This is the left side member of a mobile robot's base; it carries two wheel drives and ties floor, column and electronics plate together. Measure from its bottom edge at mid-length. The floor pan below is 3 mm sheet, 452 mm long, with ends turned up to 24 mm and 3 mm inside bends. The electronics plate lies on top at 112 mm. Both have 4.5 mm holes at ±65 and ±200 mm.

Wheel axes are at ±170 mm, 28.2 mm up. Each drive has a 35 mm nose pointing outward, a 54 mm flange against the rail's inside and four M4 threads evenly spaced on a 46 mm circle, one straight above the axis, and must drop out downward whole. A 12 mm column plate butts on the inside, its middle 62 mm up, with M5 threads 55, 110 and 165 mm behind mid-length. One wheel may carry 240 N, 50 mm outside the flange's face. We need 20 a year.

The wheel's 240 N acts 46 mm from the middle of an 8 mm plate, which makes 11 N m. Taken by a strip only as wide as the flange, that is 11,000 / (54 x 8² / 6) = 19 MPa, low for 6061-T6. The 8 mm also leaves 2 mm on each side of the M4 threads, 10 mm deep, in the top and bottom edges.

The profile is laser-cut, then drilled and anodised. Each axle gets a slot 35.3 mm wide that opens downward, so the drive drops out once its wheel and the floor pan are off and three screws are undone. Those sit beside and above the nose; the fourth place on the circle falls in the slot.

Above 25 mm the rail has the pan's full length. Below that its ends step back to 222.5 mm from the middle, which clears the turned-up ends by 0.5 mm, and bevelled corners clear the bends. The M4 and M5 holes are countersunk, so the outer face stays flush.

The part in build123d (millimetres):

```python
"""Side rail left, drawn lying flat with its outer face up: x runs from mid-length toward the robot's front, y from the bottom edge upward."""

import math
from build123d import *

PITCHES = {3: 0.5, 4: 0.7, 5: 0.8, 6: 1.0}  # ISO 261 coarse
CLEAR = {3: 3.4, 4: 4.5, 5: 5.5, 6: 6.6}  # ISO 273 medium
SINK = 2.24  # ISO 10642 head, in diameters
WHEEL_D = 152.4
WHEELBASE = 340
AXLE_Z = WHEEL_D / 2
WHEEL_MOTOR_PCD = 46
NOSE_D = 35
NOSE_PLAY = 0.3
BOX_L = 456
BOX_Z = 45
FLOOR_T, FLOOR_LIP, PANEL_T, RAIL_T = 3, 27, 2, 8
FLOOR_Z = BOX_Z + FLOOR_T
PAN_L = BOX_L - 2 * PANEL_T
RAIL_SCREWS = (-200, -65, 65, 200)
BAND_Z = 160
COLUMN_Y = 110
COLUMN_PLATE_Z = 104
COLUMN_PLATE_T = 12
COLUMN_PLATE_SCREWS = (-55, 0, 55)
DOWN = (Align.CENTER, Align.CENTER, Align.MAX)


def polar(r, angle):
    return r * math.cos(math.radians(angle)), r * math.sin(math.radians(angle))


def ring_of(pcd, count, first=0):
    return [polar(pcd / 2, first + 360 * k / count) for k in range(count)]


def about(middle, points):
    return [(middle[0] + x, middle[1] + y) for x, y in points]


def facing(point, way, across=None):
    """The place at a point whose z points along way."""
    return Plane(origin=point, x_dir=across, z_dir=way).location


def level(points, z, way=1):
    """Places at height z that look up, or down."""
    return [facing((x, y, z), (0, 0, way), (1, 0, 0)) for x, y in points]


def drill(places, d, depth):
    with Locations(*places):
        Cylinder(d / 2, depth, align=DOWN, mode=Mode.SUBTRACT)


def tap(places, d, depth, run_out=3):
    """A thread, and so many pitches of core hole under it."""
    drill(places, d, depth)
    if run_out:
        drill(places, d - PITCHES[d], depth + run_out * PITCHES[d])


def countersink(places, d, depth):
    drill(places, CLEAR[d], depth)
    with Locations(*places):
        Cone(CLEAR[d] / 2, SINK * d / 2, (SINK * d - CLEAR[d]) / 2, align=DOWN, mode=Mode.SUBTRACT)


RAIL_H, RAIL_THREAD = BAND_Z - FLOOR_Z, 10
RAIL_AXLES = [(s * WHEELBASE / 2, AXLE_Z - FLOOR_Z) for s in (-1, 1)]
RAIL_MOTOR_SCREWS = [p for axle in RAIL_AXLES for p in about(axle, ring_of(WHEEL_MOTOR_PCD, 4)[:3])]
RAIL_COLUMN_SCREWS = {side: [(side * (COLUMN_Y + y), COLUMN_PLATE_Z + COLUMN_PLATE_T / 2 - FLOOR_Z) for y in COLUMN_PLATE_SCREWS] for side in (-1, 1)}
RAIL_EDGE_SCREWS = [facing((x, y, RAIL_T / 2), (0, s, 0)) for x in RAIL_SCREWS for y, s in ((0, -1), (RAIL_H, 1))]
side = -1

end, lip = PAN_L / 2, FLOOR_LIP - FLOOR_T + 1
half = [(end - 2 * FLOOR_T - 1, 0), (end - FLOOR_T - 0.5, FLOOR_T + 0.5), (end - FLOOR_T - 0.5, lip), (end, lip), (end, RAIL_H)]
with BuildPart() as rail:
    with BuildSketch():
        Polygon(*half, *[(-x, y) for x, y in half[::-1]], align=None)
        with Locations(*RAIL_AXLES):  # open downward, so that a wheel drive drops out whole
            Circle((NOSE_D + NOSE_PLAY) / 2, mode=Mode.SUBTRACT)
            Rectangle(NOSE_D + NOSE_PLAY, AXLE_Z, align=(Align.CENTER, Align.MAX), mode=Mode.SUBTRACT)
    extrude(amount=RAIL_T)
    countersink(level(RAIL_MOTOR_SCREWS, RAIL_T), 4, RAIL_T)
    countersink(level(RAIL_COLUMN_SCREWS[side], RAIL_T), 5, RAIL_T)
    tap(RAIL_EDGE_SCREWS, 4, RAIL_THREAD)

result = rail.part
```
